Shopping carts are stored nested. A cross bar under each basket stops against the rear sill of the cart ahead, and a hard push tends to make the bar climb over it. Two of these parts prevent that.

Positions are from the cross bar's centre, x forwards and z up, in mm:

- Cross bar: 8 mm round.
- A 4 mm basket rib behind it, at (-27.5, +4.1). The part may be fixed to both.
- Sill of the cart ahead, when nested: 8 mm round, at (7.6, -2.4).
- The next obstacle ahead is a 4 mm rib at (52, -9).
- Sideways, the part passes between wire loops that leave a 24 mm gap.

It must stop the climb within 2 mm of lift, and still find its way under the sill when its cart comes in 10 mm too high. A 300 N push lifts with about 100 N, shared by the pair. 40,000 are needed each year.

The part has to pass under the sill and stay there, so a short rod with one bend will do. I use 6 mm C9D rod, which leaves 9 mm to the loops on each side.

The straight tail lies under both the cross bar and the rib behind it. Two welds 28 mm apart hold it against tilting, where one weld would take the whole moment. Because bar and rib differ in height and thickness, the tail slopes down forwards by 12.6°.

Just ahead of the bar the rod bends down by another 18° and runs on for 26 mm. Under the sill this leaves about 1 mm of lift before it bears. The tip's upper edge lies 11 mm below the sill's underside, which leads the hook in when the cart arrives too high.

At 50 N a hook, some 8 mm from the bar, the rod is stressed by only about 20 MPa. It is cut, chamfered, bent on a 10 mm radius and plated after welding.

CAD program (CadQuery, mm):

```python
"""Stop hook. Runs in under the sill of the cart ahead, so that the cross bar, or cradle, can't climb over it.
The origin lies on the rod's centre line, 7 mm squarely below the cross bar's centre, and x runs along the tail.
In the cart the whole part is tilted, so that the tail slopes down forwards by 12.6 degrees."""

from math import cos, radians, sin, tan
import cadquery as cq

MESH, ROD, HEAVY = 4, 6, 8
WIRE_R = 10
OVERRUN = 2
FLOOR_Z, FLOOR_RISE = 481, 4
RIB_FLOOR_X = 54
RIB_FLOOR_PITCH = 27.5
CRADLE_RIB = 9
HOOK_REACH = 26
HOOK_BEND = 18


def slope(angle):
    return tan(radians(angle))


def floor_z(x, above):
    """Above the plane where the floor wires lie on the ribs."""
    return FLOOR_Z + x * slope(FLOOR_RISE) + above / cos(radians(FLOOR_RISE))


def rib_x(n):
    """Rib n from the back, at the floor."""
    return RIB_FLOOR_X + (n - 1) * RIB_FLOOR_PITCH


def floor_point(x, above):
    return cq.Vector(x, 0, floor_z(x, above))


HOOK_TAIL = floor_point(rib_x(CRADLE_RIB - 1), -MESH / 2) - floor_point(rib_x(CRADLE_RIB), -MESH - HEAVY / 2)


def stop_hook_path():
    bend = radians(HOOK_BEND)
    setback = WIRE_R * tan(bend / 2)
    return (
        cq.Workplane("XZ")
        .moveTo(-HOOK_TAIL.Length - MESH, 0)
        .lineTo(OVERRUN - setback, 0)
        .tangentArcPoint((OVERRUN + setback * cos(bend), -setback * sin(bend)), relative=False)
        .lineTo(OVERRUN + HOOK_REACH * cos(bend), -HOOK_REACH * sin(bend))
    )


path = stop_hook_path()
d = ROD

result = (
    cq.Workplane("YZ", origin=(-HOOK_TAIL.Length - MESH, 0, 0))
    .circle(d / 2)
    .sweep(path)
)
```
